A combat robot's blade spins on this fixed vertical axle. Heights in mm above the floor; 100 a year.
- Two needle bearings without inner rings, 12 bore, lie between 4.4 and 24.5.
- Thrust washers, 12.1 x 20, lie at 3.2 to 4.2 and 25 to 26. The axle must carry the lower one.
- Post: 12.03 bore from 26.6 to 53.5. Front plate: 8.1 hole from 53.5 to 56. An M8 lock nut, 9.2 high, goes on top.
- The axle has to be held from below while the nut is tightened.
- The blade, 21 bore, comes off downward past the axle's end.
- Hit: 3,200 N sideways at 8.
- When the nose dips, the axle must touch the floor before the blade, whose tip is at 6 and 79 out. The 74 mm front wheels' axle is 17.5 behind.
- Nothing above 72. Save weight.

The needles run straight on the journal, so it has to be hard, while a 3,200 N hit calls for a tough core. Case-hardened 16MnCr5 gives both. The bolt is turned in one piece, and the 11.99 mm journal and thrust face are ground after hardening. The stud is left soft. In a plain corner between journal and thrust face the grinding wheel would leave a radius, and the lower washer has only 0.055 mm of room for one. So a round undercut of 0.4 mm radius is turned there before hardening, 0.2 mm deep into both. It is 0.55 mm long: it stays behind the 1 mm washer, clear of the needles, and leaves 0.45 mm of journal to centre the washer.

A 6 mm hole, 44 mm deep, saves about 10 g and stops short of the stud. Where the axle leaves the post, 3,200 N x 18.6 mm on the remaining 159 mm³ gives about 374 MPa; the core yields near 600.

The 20 mm head passes the blade's bore and carries the lower washer. It is also a bevelled skid, 1 mm off the floor, that lands at about 2.4 degrees of pitch, where the blade tip needs 3.6. A hexagon socket in its sole takes a 6 mm key.

At the top, the nut draws the journal's end against the front plate.

CAD program (build123d, mm):

```python
"""Weapon axle bolt. The skid's sole is z = 0. The journal runs through both bearings and the post, and the nut draws its end against the front plate."""

from build123d import *

PLATE_T = 2.5
POST_L = 25
LOWER_Z = 26
DECK_Z = LOWER_Z + PLATE_T
ROOF_Z = DECK_Z + POST_L
BREAK = 0.4  # lead-in on turned pieces and their seats
GRIP = 0.05  # the hexagon socket is this much wider than its key
SKID_Z, SKID_D, SKID_T, SKID_BEVEL = 1, 20, 2.2, (3, 1.2)  # the axle's head meets the floor before anything that spins
JOURNAL_D = 11.99
UNDERCUT, UNDERCUT_R = 0.2, 0.4  # depth into both journal and thrust face, and radius: room for the grinding wheel's edge
KEY_AF = 6
KEY_DEPTH = 6
AXLE_HOLLOW = 44
STUD_D = 8
STUD_END_Z = 67
UP = (Align.CENTER, Align.CENTER, Align.MIN)


def turned(*profile):
    """A half section of (radius, z) points, to be revolved about z."""
    with BuildSketch(Plane.XZ) as section:
        Polygon(*profile, align=None)
    return section.sketch


JOURNAL_END, AXLE_END = ROOF_Z - SKID_Z, STUD_END_Z - SKID_Z
STUD_LEAD = 0.9

skid, journal, stud = SKID_D / 2, JOURNAL_D / 2, STUD_D / 2
section = turned(
    (0, 0), (skid - SKID_BEVEL[0], 0), (skid, SKID_BEVEL[1]), (skid, SKID_T), (journal, SKID_T), (journal, JOURNAL_END - BREAK), (journal - BREAK, JOURNAL_END),
    (stud, JOURNAL_END), (stud, AXLE_END - STUD_LEAD), (stud - STUD_LEAD, AXLE_END), (0, AXLE_END))
with BuildPart() as axle:
    revolve(section, axis=Axis.Z)
    with Locations((0, 0, SKID_T + UNDERCUT_R - UNDERCUT)):  # undercut, hidden behind the lower thrust washer
        Torus(journal + UNDERCUT_R - UNDERCUT, UNDERCUT_R, mode=Mode.SUBTRACT)
    Cylinder(KEY_AF / 2, AXLE_HOLLOW, align=UP, mode=Mode.SUBTRACT)
    with BuildSketch():  # a hexagon key holds it while the nut is tightened
        RegularPolygon((KEY_AF + GRIP) / 2, 6, major_radius=False)
    extrude(amount=KEY_DEPTH, mode=Mode.SUBTRACT)

result = axle.part
```
